We need 24 a year of the upper half of a watertight drive case that lies inside a crawler's track belt, under water and grit. Measure from the drive axle's axis and from the split, which the axle crosses squarely. The 15 mm axle runs in a 15 × 32 × 9 bearing starting 18 mm above the split, with a 15 × 26 × 7 seal beyond it, and turns a sprocket whose rim starts at 28.5 and web at 36.5. A gearmotor 42 across and 140 long lies in the split plane, its face 46 from the axle; the 18 mm plate before it has tenons 36 wide, reaching 24.45 up. A side plate at 54 up takes M5 screws at 59 and 167 along, and 0 and ±22 across. Wear strips 4 thick lie on both long sides, with M4 screws at 58, 128 and 170 along, 14 up; the belt's teeth pass 44.3 from the centre line. Axle torque peaks at 10 N·m.

The belt leaves 40.3 mm each side of the centre line once the strips are on, so the case is 40. The motor's room is 27 wide each side, which leaves walls of 13 mm. They hold the cover's M4 screws outside the seal and the strips' blind M4 threads, none of which opens the dry room.

I mill it from 6061-T6: at 24 a year no casting pattern pays, and the bearing and seal seats come out of one set-up with the split face. A 2 mm cord in a groove 1.6 deep is squeezed 20% while the metal faces close. Dowels in the split face keep the two bearing seats in line.

The roof is 27 mm up, 1.5 below the sprocket's rim. Under the sprocket only a 40 mm boss rises further, to 35.5, to house the seal. Two ribs 14 mm wide reach the side plate and take its screws. The roof is 4.5 thick over the motor and 2.5 over the tenons' pocket.

The part in build123d (millimetres):

```python
"""Track housing."""

import math
from functools import cache
from build123d import *

def sin(angle):
    return math.sin(math.radians(angle))


def cos(angle):
    return math.cos(math.radians(angle))


def grid(xs, ys):
    return [(x, y) for x in xs for y in ys]


def both(size, middle=0.0):
    return (middle - size, middle + size)


PITCH = {2: 0.4, 3: 0.5, 4: 0.7, 5: 0.8, 6: 1.0, 8: 1.25, 10: 1.5, 12: 1.75}
BEARINGS = {6001: (12, 28, 8), 6002: (15, 32, 9), 6005: (25, 47, 12), 6803: (17, 26, 5)}  # all 2RS, greased for life
SEAT = 0.01
SEAL_D = {12: 22, 15: 26, 18: 30, 25: 40}
SEAL_SEAT = 7.5
CORD_OFF = 2.8
GROOVE_W = 2.6
GROOVE_H = 1.6
DOWEL_D, DOWEL_L = 4, 12  # ISO 2338
LEAD_IN = 0.5
CASE_R, CASE_END, CASE_H, CASE_CORNER, BOSS_D, BOSS_H = 40, 209, 27, 14, 40, 35.5
ROOM_R, ROOM_END, ROOM_H, ROOM_CORNER, GEAR_ROOM_H, GEAR_ROOM_END = 27, 196, 22.5, 7, 18, 30
RIB_X, RIB_W, RIB_SCREWS = (59, 167), 14, (-22, 0, 22)
CASE_SCREW_R = 34.5
CASE_SCREWS = [*grid((38, 112, 186), both(CASE_SCREW_R)), *[(CASE_SCREW_R * cos(a), CASE_SCREW_R * sin(a)) for a in (135, 225)]]
CASE_DOWELS = [(80, CASE_SCREW_R), (146, -CASE_SCREW_R)]
MOTOR_X = 46
MOTOR_PLATE_T = 18
TENON_W = 36
TENON_H = 2
UPPER_Z = 54
SLIDE_SCREW_X = (58, 128, 170)
SLIDE_SCREW_Z = 14
Y = Vector(0, 1, 0)
Z = Vector(0, 0, 1)
DOWN = (Align.CENTER, Align.CENTER, Align.MAX)
CUT = Mode.SUBTRACT


def on(points, z):
    return [(x, y, z) for x, y in points]


def outline(points, radii=0):
    """A polygon with rounded corners: one radius, or one for each corner."""
    with BuildSketch() as sketch:
        Polygon(*points, align=None)
        for point, radius in zip(points, radii if isinstance(radii, list) else [radii] * len(points)):
            if radius:
                fillet(sketch.vertices().sort_by_distance((*point, 0))[0], radius)
    return sketch.sketch


def panel(x0, x1, y0, y1, radius=0):
    return outline([(x0, y0), (x1, y0), (x1, y1), (x0, y1)], radius)


def disc(d, at=(0, 0)):
    with BuildSketch() as sketch:
        with Locations(at):
            Circle(d / 2)
    return sketch.sketch


def slab(sketch, start, end, plane=Plane.XY, mode=Mode.ADD):
    extrude(plane.offset(min(start, end)) * sketch, abs(end - start), dir=plane.z_dir, mode=mode)


def holes(kind, points, out, d, depth=0, blind=False, pitch=None):
    """Holes with their mouths at the points, open toward out. kind: drill, tap, fit (H7, with a lead-in), flat (a counterbore) or sink (90 degrees, d at the mouth)."""
    with Locations(*[Plane(point, z_dir=out) for point in points]):
        if kind == "sink":
            Cone(0, d / 2, d / 2, align=DOWN, mode=CUT)
            return
        Cylinder(d / 2, depth, align=DOWN, mode=CUT)
        if kind == "fit":
            Cone(d / 2, d / 2 + LEAD_IN, LEAD_IN, align=DOWN, mode=CUT)
        if kind == "fit" and blind and d <= DOWEL_D:
            Cylinder(d / 2 - 0.1, depth + 1, align=DOWN, mode=CUT)
        if kind == "tap" and blind:
            lead = pitch or PITCH[d]
            Cylinder(round(d - lead, 1) / 2, depth + 3 * lead, align=DOWN, mode=CUT)


def cord_groove(line, depth):
    """For a face seal round a room; line(off) is the room's outline, grown by off."""
    slab(line(CORD_OFF + GROOVE_W / 2) - line(CORD_OFF - GROOVE_W / 2), 0, depth, mode=CUT)


def obround(radius, end, corner):
    """Round about the drive axle, square at the motor's end."""
    with BuildSketch() as sketch:
        Circle(radius)
        Rectangle(end, 2 * radius, align=(Align.MIN, Align.CENTER))
        fillet(sketch.vertices().group_by(Axis.X)[-1], corner)
    return sketch.sketch


def cord_line(off):
    return obround(ROOM_R + off, ROOM_END + off, ROOM_CORNER + off)


def case_half(way, rib_top):
    """One half of a track's sealed case, on that side of the split"""
    slab(obround(CASE_R, CASE_END, CASE_CORNER), 0, way * CASE_H)
    slab(disc(BOSS_D), 0, way * BOSS_H)
    for x in RIB_X:
        slab(panel(*both(RIB_W / 2, x), *both(CASE_R - 6), 3), 0, rib_top)
    slab(cord_line(0), 0, way * GEAR_ROOM_H, mode=CUT)
    slab(panel(GEAR_ROOM_END, ROOM_END, *both(ROOM_R), ROOM_CORNER), 0, way * ROOM_H, mode=CUT)
    slab(panel(MOTOR_X - MOTOR_PLATE_T - 0.05, MOTOR_X + 0.05, *both(TENON_W / 2 + 6), 3.5), 0, way * (ROOM_H + TENON_H), mode=CUT)


def case_holes(way, rib_top):
    _, seat, width = BEARINGS[6002]
    holes("drill", [(0, 0, way * GEAR_ROOM_H)], -way * Z, 20, BOSS_H - GEAR_ROOM_H)
    holes("fit", [(0, 0, way * GEAR_ROOM_H)], -way * Z, seat + SEAT, width, blind=True)
    holes("fit", [(0, 0, way * (GEAR_ROOM_H + width))], -way * Z, SEAL_D[15], SEAL_SEAT, blind=True)
    holes("tap", on(grid(RIB_X, RIB_SCREWS), rib_top), way * Z, 5, 10, blind=True)


@cache
def make_track_housing():
    with BuildPart() as housing:
        case_half(1, UPPER_Z)
        cord_groove(cord_line, GROOVE_H)
        case_holes(1, UPPER_Z)
        holes("fit", on(CASE_DOWELS, 0), -Z, DOWEL_D, DOWEL_L / 2, blind=True)
        holes("tap", on(CASE_SCREWS, 0), -Z, 4, 10, blind=True)
        for side in (1, -1):
            holes("tap", [(x, side * CASE_R, SLIDE_SCREW_Z) for x in SLIDE_SCREW_X], side * Y, 4, 8, blind=True)
    return housing.part


result = make_track_housing()
```
